Please design the back of a robot's head, 3,000 a year, white and wiped clean. Datum: tilt axis at mid-head; x across, y up, z out of the face, mm.

- It meets the face frame at z = 16.5 on an ellipse 230.8 × 176.6. The frame's tongue, 1.5 thick, reaches 2.5 back inside the edge. At the bottom its tab, 8.6 wide and as thick as the skin, reaches back to z = 1.5 and meets the neck arm just past 10° down.
- Four bosses at (±88, ±42), ending at z = 0, are cored for 2.9 screws.
- The head nods from 10° down to 51° up over a fixed dish 92 below the axis.
- The neck arm enters from below: 8 wide where it passes the skin, 16 to 30 behind the axis. A fixed strip, 22 wide and of radius 83.3, follows inside. No opening may admit a straight 12 mm rod.
- A 12 mm push button sits on the flank at x = −99, y = 17.
- A touch foil works through the crown; a computer inside gives off 2.5 W.

A hand pushes it with 100 N from above, behind or the side.

The shell has to nod close above a fixed dish, so its back is round about the tilt axis with a radius of 88 mm. The gap is then 4 mm under the round back and never less than 2 mm under the front edge.

- White ABS, 3 mm thick, lets the touch foil work through it and clears the inner strip by 1.3 mm at the strip's edges, where the shell curves in.
- The arm's slot is 9 mm wide at the front and 11 mm at the back, under the rod's 12 mm. A small child's finger still fits and could be pinched as the head nods, so the drive that nods it needs a low torque limit. It is open at the rim, so the shell slides on over the arm. Its closed end stops the head just past 51°.
- Four wells lead the screws in from behind and land on the bosses. Each takes a quarter of a push from behind and is tied to the wall by a rib.
- Ten narrow vents at the back let heat out.
- A flat on the flank seats the button.

Wells, vents and slot all run along z, so the mould opens straight to the back without slides for them.

The model, in CadQuery:

```python
"""Head shell."""

import math
import cadquery as cq

DRAFT, RIB_DRAFT = 1, 0.6
CLEAR = 3.2
WELL_BORE, WELL_WALL, WELL_FLOOR = 6.8, 1.6, 2  # sunk screw seats
LIP, LIP_PLAY = 2.5, 0.25  # step joint between shells
HEAD_A = 115
HEAD_R = 88
FACE_Z = 21
SEAM_Z = 16.5
HEAD_WALL = 3
HEAD_SCREW_X, HEAD_SCREW_Y, WELL_START = 88, 42, -55
THROAT_W, THROAT_Y, THROAT_LEAN = 9, -23.5, 3.5  # slot for the neck arm, too narrow for a 12 mm rod
VENT_W, VENT_L, VENT_PITCH, VENT_X, VENT_COUNT = 2.4, 22, 6, 33, 5
KEY_X, KEY_Y, KEY_D, KEY_FLAT = -99, 17, 12, 0.6
KEY_SHUT = 5.4  # two flats in its hole, between which the halves of the mould meet


def sin(angle):
    return math.sin(math.radians(angle))


def cos(angle):
    return math.cos(math.radians(angle))


def tan(angle):
    return math.tan(math.radians(angle))


def four(x, y):
    return [(a * x, b * y) for a in (-1, 1) for b in (-1, 1)]


def on_head(x, y):
    """A plane that touches the back of the head; its z points out and its y away from the face."""
    z = -HEAD_R * math.sqrt(1 - (x / HEAD_A) ** 2 - (y / HEAD_R) ** 2)
    out = cq.Vector(x / HEAD_A**2, y / HEAD_R**2, z / HEAD_R**2)
    return cq.Plane((x, y, z), out.cross(cq.Vector(0, 0, 1)), out)


HEAD_SCREWS = four(HEAD_SCREW_X, HEAD_SCREW_Y)
VENTS = [(side * VENT_X, k * VENT_PITCH) for side in (-1, 1) for k in range(VENT_COUNT)]
SEAM_B = HEAD_R + SEAM_Z * tan(DRAFT)
SEAM_A = SEAM_B * HEAD_A / HEAD_R
KEY_SEAT = cq.Workplane(on_head(KEY_X, KEY_Y)).workplane(offset=-KEY_FLAT)


def above(on):
    """A slab that takes away all of the head on the z side of this workplane."""
    return on.rect(3 * HEAD_A, 3 * HEAD_A).extrude(HEAD_A)


def block(spots, z0, z1, w, h, r, draft=DRAFT):
    """Rounded blocks that narrow from z0 to z1, where they measure w by h."""
    flare = (z1 - z0) * tan(draft)
    root = cq.Sketch().rect(w + 2 * flare, h + 2 * flare).vertices().fillet(r + flare)
    return (
        cq.Workplane("XY", origin=(0, 0, z0))
        .pushPoints(spots)
        .placeSketch(root)
        .extrude(z1 - z0, taper=draft)
    )


def rib(a, b, z0, z1, root):
    run = cq.Vector(*b) - cq.Vector(*a)
    middle = cq.Vector(*a) + run * 0.5
    return (
        cq.Workplane("XY", origin=(middle.x, middle.y, z0))
        .transformed(rotate=(0, 0, math.degrees(math.atan2(run.y, run.x))))
        .rect(run.Length + 2 * (z1 - z0) * tan(RIB_DRAFT), root)
        .extrude(z1 - z0, taper=RIB_DRAFT)
    )


def bowl(inset):
    """The head as one solid, this far inside its outer face: round about the tilt axis, and drafted toward the face."""
    radius = HEAD_R - inset
    solid = (
        cq.Workplane("XZ")
        .moveTo(0, -radius)
        .threePointArc((radius * cos(45), -radius * sin(45)), (radius, 0))
        .lineTo(radius + FACE_Z * tan(DRAFT), FACE_Z)
        .lineTo(0, FACE_Z)
        .close()
        .revolve(360, (0, 0, 0), (0, 1, 0))
    )
    stretch = cq.Matrix([[(HEAD_A - inset) / radius, 0, 0, 0], [0, 1, 0, 0], [0, 0, 1, 0]])
    return cq.Workplane(obj=solid.val().transformGeometry(stretch))


def throat():
    """The slot that the neck arm sweeps. It is open at the rim, so that the shell goes on over the arm; its end and the face frame's tab are the tilt stops."""
    return block([(0, THROAT_Y - HEAD_R / 2)], -HEAD_R - 5, SEAM_Z, THROAT_W, HEAD_R, 3, RIB_DRAFT)


def head_room():
    """The inside of the head shell, with a flat for the key's nut and a leaning land along the front of the throat."""
    land = cq.Plane((0, HEAD_WALL - HEAD_R, SEAM_Z - LIP), (1, 0, 0), (0, -cos(THROAT_LEAN), -sin(THROAT_LEAN)))
    return (
        bowl(HEAD_WALL)
        .cut(above(KEY_SEAT.workplane(offset=-HEAD_WALL)))
        .cut(above(cq.Workplane(land)))
    )


def head_wells(top, d):
    """Four tapered plugs that run from behind the head up to this level, where they measure d."""
    plug = cq.Solid.makeLoft(
        [
            cq.Wire.makeCircle(d / 2 + (top - z) * tan(RIB_DRAFT), cq.Vector(0, 0, z), cq.Vector(0, 0, 1))
            for z in (WELL_START, WELL_START / 2, top)
        ]
    )
    return cq.Workplane("XY").pushPoints(HEAD_SCREWS).eachpoint(lambda loc: plug.moved(loc), True, True)


wells = head_wells(0, WELL_BORE + 2 * WELL_WALL)
for x, y in HEAD_SCREWS:
    wells = wells.union(rib((x, y), (1.16 * x, 1.2 * y), -HEAD_R / 2, 0, 2))
wells = wells.intersect(bowl(HEAD_WALL / 2))

step = (
    cq.Workplane("XY", origin=(0, 0, SEAM_Z))
    .ellipse(SEAM_A - HEAD_WALL / 2 + LIP_PLAY / 2, SEAM_B - HEAD_WALL / 2 + LIP_PLAY / 2)
    .extrude(-LIP - LIP_PLAY)
)
screw_holes = (
    cq.Workplane("XY", origin=(0, 0, -WELL_FLOOR))
    .pushPoints(HEAD_SCREWS)
    .circle(CLEAR / 2)
    .extrude(WELL_FLOOR)
)
key_top = KEY_SEAT.workplane(offset=1)

shell = (
    bowl(0)
    .cut(above(cq.Workplane("XY", origin=(0, 0, SEAM_Z))))
    .cut(above(KEY_SEAT))
    .cut(head_room())
    .cut(step)
    .union(wells)
    .cut(head_wells(-WELL_FLOOR, WELL_BORE))
    .cut(screw_holes)
    .cut(throat())
    .cut(block(VENTS, -HEAD_R, -HEAD_R + 16, VENT_L, VENT_W - 0.4, 0.9))
    .cut(key_top.circle((KEY_D + 0.2) / 2).extrude(-HEAD_WALL - 2))
    .cut(key_top.rect(KEY_D + 0.3, KEY_SHUT).extrude(-HEAD_WALL - 2))
)

result = shell
```
